This piece carries a suction cup, feeds it vacuum and slides 10 mm in a gripper arm. Take the spring's seat as datum, with the cup ahead. The spring, 9.7 mm inside and 11 mm outside, fills the 15.5 mm back to the arm's face, which must also end the stroke; the hexagonal hole in it is 7.7 mm across flats, and 8.3 mm at its chamfered mouth. Behind that, a bush with a hexagon 7.4 mm across flats lies from 17 to 22 mm. A tail collar follows: a fork 7.1 mm wide from 22 to 25 mm, then a 6.5 mm bore to its floor at 38 mm, where a 2.9 mm screw reaches 10 mm into the tail. The cup has a 4.5 mm rubber neck, 3.9 mm long inside, and a lip 14.5 mm beyond its back. A 6 x 4 mm hose leaves sideways at 0.6 bar of vacuum. Loads are 12.7 N of pull and 1.5 N across the lip. Make 300 a year.

Hose and cup both sit on the moving head, so the vacuum passage stays inside it and needs no sliding seal. A 2.2 mm hole from the front meets a 2 mm hole through the side nipple, and the hexagonal stem stays solid. Only its round tail is drilled, for the screw.

The plunger is PA12, laser-sintered lying on a flat so that bending runs along the layers. The holes are drilled clear of powder and the head is dipped in sealer, since sintered nylon is porous. The stem is 7 mm across flats with a 6.3 mm round tail. A side load of 1.5 N, 41.5 mm ahead of the bush, makes about 2 MPa in it. A 9.3 mm shoulder centres the spring; it is 5.5 mm long, which leaves exactly 10 mm of stroke. The cup's neck stretches over a 5.5 mm spigot and snaps behind a 7.2 mm bead. The hose seals on a 5 mm barb.

The part in FreeCAD (millimetres):

```python
"""Plunger. z = 0 is the spring's seat on the head."""

import math

import FreeCAD as App
import Part
from FreeCAD import Vector

LEAD_IN, SMALL_LEAD_IN = 0.4, 0.3
BOSS_L = 22.5
STROKE = 10
STEM_AF = 7
TAIL_D = 6.3  # the stem's round end, inside the stop collar
SHOULDER_D = 9.3  # centres the spring and ends the stroke
HEAD_D, HEAD_L = 11.6, 10
NIPPLE_Z, NIPPLE_ANGLE, NIPPLE_REACH = 4.5, -30, 10.5  # square to one flat of the stem
NIPPLE_D, BARB_D, BARB_TIP_D, BARB_L = 4.3, 5, 3.8, 2  # for 6 x 4 polyurethane hose, which seals on both barb and neck
NIPPLE_BORE, SUCTION_BORE = 2, 2.2
SPIGOT_D, SPIGOT_L = 5.5, 3.4  # for the bought cup's 4.5 mm neck
BEAD_D, BEAD_TIP_D, BEAD_L = 7.2, 4.3, 1.9  # the cup's neck snaps over this bead
STEM_HOLE_D, STEM_HOLE_L = 2.3, 11.5  # pilot hole of the stop screw, 0.8 d
RIM_T = 1.5
BUSH_L = 5
KEY_L = 3
FORK_GAP = 0.3
SPRING_FITTED = 15.5
STOP_D = 2.9
BUSH_Z = BOSS_L - RIM_T - BUSH_L
FORK_Z = BUSH_Z - KEY_L
HEAD_Z = BOSS_L + SPRING_FITTED
SPIGOT_END = HEAD_L + SPIGOT_L + BEAD_L  # from the spring's seat
SUCTION_L = SPIGOT_END - NIPPLE_Z + SUCTION_BORE / 2
UP = Vector(0, 0, 1)
NIPPLE_WAY = App.Rotation(UP, NIPPLE_ANGLE).multVec(Vector(1, 0, 0))


def turned(points):
    """The solid of the half section through (radius, z) points, revolved about z."""
    section = Part.makePolygon([Vector(r, 0, z) for r, z in points + points[:1]])
    return Part.Face(section).revolve(Vector(0, 0, 0), UP, 360)


def edges_at(shape, z):
    """The edges centred at height z."""
    return [e for e in shape.Edges if abs(e.CenterOfMass.z - z) < 0.01]


shoulder_l = SPRING_FITTED - STROKE
head, bead_z = HEAD_D / 2, HEAD_L + SPIGOT_L

stem_z = FORK_Z + FORK_GAP - HEAD_Z
corner = STEM_AF / 2 / math.cos(math.radians(30))
hexagon = Part.makePolygon([Vector(corner * math.cos(math.radians(60 * i)), corner * math.sin(math.radians(60 * i)), stem_z)
                            for i in range(6)] + [Vector(corner, 0, stem_z)])
stem = Part.Face(hexagon).extrude(Vector(0, 0, -stem_z))
stem = stem.makeChamfer(SMALL_LEAD_IN, edges_at(stem, stem_z))
tail = Part.makeCylinder(TAIL_D / 2, HEAD_Z, Vector(0, 0, -HEAD_Z))
tail = tail.makeChamfer(LEAD_IN, edges_at(tail, -HEAD_Z))
body = turned([(0, -shoulder_l), (SHOULDER_D / 2, -shoulder_l), (SHOULDER_D / 2, 0), (head, 0), (head, HEAD_L - LEAD_IN),
               (head - LEAD_IN, HEAD_L), (SPIGOT_D / 2, HEAD_L), (SPIGOT_D / 2, bead_z), (BEAD_D / 2, bead_z),
               (BEAD_D / 2, bead_z + LEAD_IN), (BEAD_TIP_D / 2, SPIGOT_END), (0, SPIGOT_END)])

# Hose nipple on the side of the head
nipple = Vector(0, 0, NIPPLE_Z)
neck = Part.makeCylinder(NIPPLE_D / 2, NIPPLE_REACH - BARB_L, nipple, NIPPLE_WAY)
barb = Part.makeCone(BARB_D / 2, BARB_TIP_D / 2, BARB_L, nipple + NIPPLE_WAY * (NIPPLE_REACH - BARB_L), NIPPLE_WAY)
plunger = body.multiFuse([stem, tail, neck, barb]).removeSplitter()

# Vacuum passage from the nipple to the cup
plunger = plunger.cut(Part.makeCylinder(SUCTION_BORE / 2, SUCTION_L, Vector(0, 0, SPIGOT_END - SUCTION_L)))
plunger = plunger.cut(Part.makeCylinder(NIPPLE_BORE / 2, NIPPLE_REACH, nipple, NIPPLE_WAY))

# Pilot hole of the stop screw, in the round tail only
sink_r = STOP_D / 2 + SMALL_LEAD_IN
plunger = plunger.cut(Part.makeCylinder(STEM_HOLE_D / 2, STEM_HOLE_L, Vector(0, 0, -HEAD_Z)))
plunger = plunger.cut(Part.makeCone(sink_r, 0, sink_r, Vector(0, 0, -HEAD_Z)))

result = plunger.removeSplitter()
Part.show(result)
```
